Inside a mount's neck of 102.85 mm radius, a round deck holds a satellite's hold-down and release springs, and a rib above its rim, from 96 mm radius outwards, takes the upward pull of 40 kN through the neck's own 2 mm lip, which reaches in to 88 mm radius from a 4 mm inside corner. From the axis and top face, the hold-down sits underneath on a 36 mm pilot with four M5 at 41 mm radius, a 26 mm hub dips 12 mm into the middle, 18 mm plunger bushes stand at x ±65 over 164 N spring cups on four M4 at 24 mm radius (both fours from 45°), and 12 mm posts on M5 at y -40, 40 and 76. A 14 mm umbilical stands at y -68 with M3 screws at x ±13 and a 3 mm peg at (10, -61.5), leads rise near (-46, 50), and 9 mm down come eight M5 nuts every 45° from x with eight M5 screws between; one a year.

This is a plate in bending: pushed up near 30 mm radius, held near 97 mm. The moment is about 5.9 N m per millimetre, so at 24 mm thickness a solid plate sees 6 x 5900 / 24² = 61 MPa, and the edge of the central hole about twice that. Half the thickness would bring four times the stress, some 490 MPa, well over the 276 MPa that 6061-T6 bears.

I mill it from plate, because nearly every feature is a hole or a seat square to its faces. The bushes' seats are reamed, since they guide the plungers. The posts stand in counterbores 3 mm deep, which place them better than their screws would.

Eight scallops in the rim make room for the nuts inside the neck, and the rim is tapped between them. The leads pass one of four 32 mm windows.

The chamfer round the top face is 4 mm, which leaves the face flat out to 98.7 mm radius. The neck's inside corner begins at 98.85 mm, so the deck seats on the lip. A 3 mm chamfer would leave the face flat out to 99.7 mm, and the deck would stand 0.09 mm off the lip.

The part in FreeCAD (millimetres):

```python
"""Spring deck. The release bolt draws it up against the neck's lip and the rib above.

z = 0 is the underside; the top face, from which the brief measures, is at z = 24.
"""

import FreeCAD as App
import Part
from FreeCAD import Vector
from math import cos, radians, sin, tan

UP, DOWN = Vector(0, 0, 1), Vector(0, 0, -1)
BOTH = (-1, 1)
PITCH = {2.5: 0.45, 3: 0.5, 4: 0.7, 5: 0.8, 6: 1, 8: 1.25, 10: 1, 12: 1}  # M10 and M12 are the fine threads of switches and connectors
CLEAR = {2.5: 2.9, 3: 3.4, 4: 4.5, 5: 5.5, 6: 6.6, 8: 8.4}
STRUTS = 8
BETWEEN_ANGLES = [360 / STRUTS * k + 180 / STRUTS for k in range(STRUTS)]
COLLAR_BORE_R = 105
CONE_T = 2
CONE_PLAY = 0.15  # the cone is spun first; collar, spring deck and flange are finished to its measured diameters
CONE_NECK_R = COLLAR_BORE_R - CONE_PLAY - CONE_T
SPRING_DECK_T, SPRING_DECK_SCREW, SPRING_DECK_CHAMFER, SPRING_DECK_NOTCH_D = 24, 9, 4, 18  # the chamfer clears the neck's 4 mm inside corner
SPRING_DECK_R = CONE_NECK_R - CONE_PLAY
SPRING_DECK_WINDOW_D, SPRING_DECK_WINDOW_AT = 32, (46, 50)
SPRING_X = 65
CUP_SCREW_R = 24
BUSH_D = 18
HOUSING_PILOT_D = 36
HOUSING_SCREW_R = 41
CLOCK_Y = 76
SWITCH_Y = 40
STRIKER_D = 12
STRIKER_SEAT = 3
UMBILICAL_Y = -68
UMBILICAL_D = 14
UMBILICAL_SCREW_X = 13
UMBILICAL_PEG_AT, UMBILICAL_PEG_D, UMBILICAL_PEG_L = (10, 6.5), 3, 4


def polar(r, angle):
    return r * cos(radians(angle)), r * sin(radians(angle))


def circle_of(r, count, first=0):
    return [polar(r, first + 360 / count * k) for k in range(count)]


def corners(x, y):
    return [(sx * x, sy * y) for sx in BOTH for sy in BOTH]


def from_top(points, z):
    return [(Vector(x, y, z), DOWN) for x, y in points]


def from_below(points, z=0):
    return [(Vector(x, y, z), UP) for x, y in points]


def inward(r, z, angles):
    return [(Vector(*polar(r, a), z), Vector(*polar(-1, a), 0)) for a in angles]


def drilled(name, d, depth, spots, through=True):
    return name, "drill", d, depth, spots, through


def tapped(name, d, depth, spots):
    return name, "tap", d, depth, spots, False


def reamed(name, d, depth, spots):
    return name, "ream", d, depth, spots, True


def counterbored(name, d, depth, spots):
    return name, "flat", d, depth, spots, False


def tap_drill(d):
    return round(d - PITCH[d] + 0.001, 2 if d < 3 else 1)


def pilot_depth(d, depth):
    return depth + 2 * PITCH[d]


def drill_point(d):
    return d / 2 / tan(radians(59))


def hole_shapes(table):
    """What the drills, taps and reamers of a hole table take out."""
    shapes = []
    for name, kind, d, depth, spots, through in table:
        deep = depth + 0.5 * through
        for at, way in spots:
            shapes.append(Part.makeCylinder(d / 2, deep + 1, at - way, way))
            if through or kind == "flat":
                continue
            core, end = d, deep
            if kind == "tap":
                core, end = tap_drill(d), pilot_depth(d, depth)
                shapes.append(Part.makeCylinder(core / 2, end - deep, at + way * deep, way))
            shapes.append(Part.makeCone(core / 2, 0, drill_point(core), at + way * end, way))
    return shapes


CUP_SCREWS = circle_of(CUP_SCREW_R, 4, 45)
HOUSING_SCREWS = circle_of(HOUSING_SCREW_R, 4, 45)
SWITCH_PLACES = [(0, s * SWITCH_Y) for s in BOTH]
DECK_POSTS = SWITCH_PLACES + [(0, CLOCK_Y)]
PLUNGER_PLACES = [(s * SPRING_X, 0) for s in BOTH]
UMBILICAL_SCREWS = [(s * UMBILICAL_SCREW_X, 0) for s in BOTH]


def umbilical_holes(thick):
    """The seat of one half of the umbilical, on top of a plate."""
    spots = lambda points: from_top([(x, UMBILICAL_Y + y) for x, y in points], thick)
    return [drilled("umbilical", UMBILICAL_D, thick, from_below([(0, UMBILICAL_Y)])), tapped("umbilical flange", 3, 7, spots(UMBILICAL_SCREWS)),
            drilled("umbilical peg", UMBILICAL_PEG_D + 0.1, UMBILICAL_PEG_L + 1, spots([UMBILICAL_PEG_AT]), False)]


SPRING_DECK_HOLES = [
    reamed("bushes", BUSH_D, SPRING_DECK_T, from_below(PLUNGER_PLACES)),
    tapped("spring cups", 4, 10, from_below([(u + x, v + y) for u, v in PLUNGER_PLACES for x, y in CUP_SCREWS])),
    tapped("housing", 5, 12.5, from_below(HOUSING_SCREWS)),
    drilled("strikers and pin", CLEAR[5], SPRING_DECK_T, from_below(DECK_POSTS)),
    counterbored("seats of strikers and pin", STRIKER_D, STRIKER_SEAT, from_top(DECK_POSTS, SPRING_DECK_T)),
    *umbilical_holes(SPRING_DECK_T),
    drilled("room for the lug nuts", SPRING_DECK_NOTCH_D, SPRING_DECK_T, from_below(circle_of(SPRING_DECK_R, STRUTS))),
    tapped("collar screws", 5, 12, inward(SPRING_DECK_R, SPRING_DECK_T - SPRING_DECK_SCREW, BETWEEN_ANGLES))]

deck = Part.makeCylinder(SPRING_DECK_R, SPRING_DECK_T)
top_edges = [e for e in deck.Edges if e.CenterOfMass.z > SPRING_DECK_T - 0.01]
deck = deck.makeChamfer(SPRING_DECK_CHAMFER, top_edges)
openings = [Part.makeCylinder(HOUSING_PILOT_D / 2, SPRING_DECK_T)]
for x, y in corners(*SPRING_DECK_WINDOW_AT):
    openings.append(Part.makeCylinder(SPRING_DECK_WINDOW_D / 2, SPRING_DECK_T, Vector(x, y, 0)))
deck = deck.cut(openings)
deck = deck.cut(hole_shapes(SPRING_DECK_HOLES))

result = deck
Part.show(result)
```
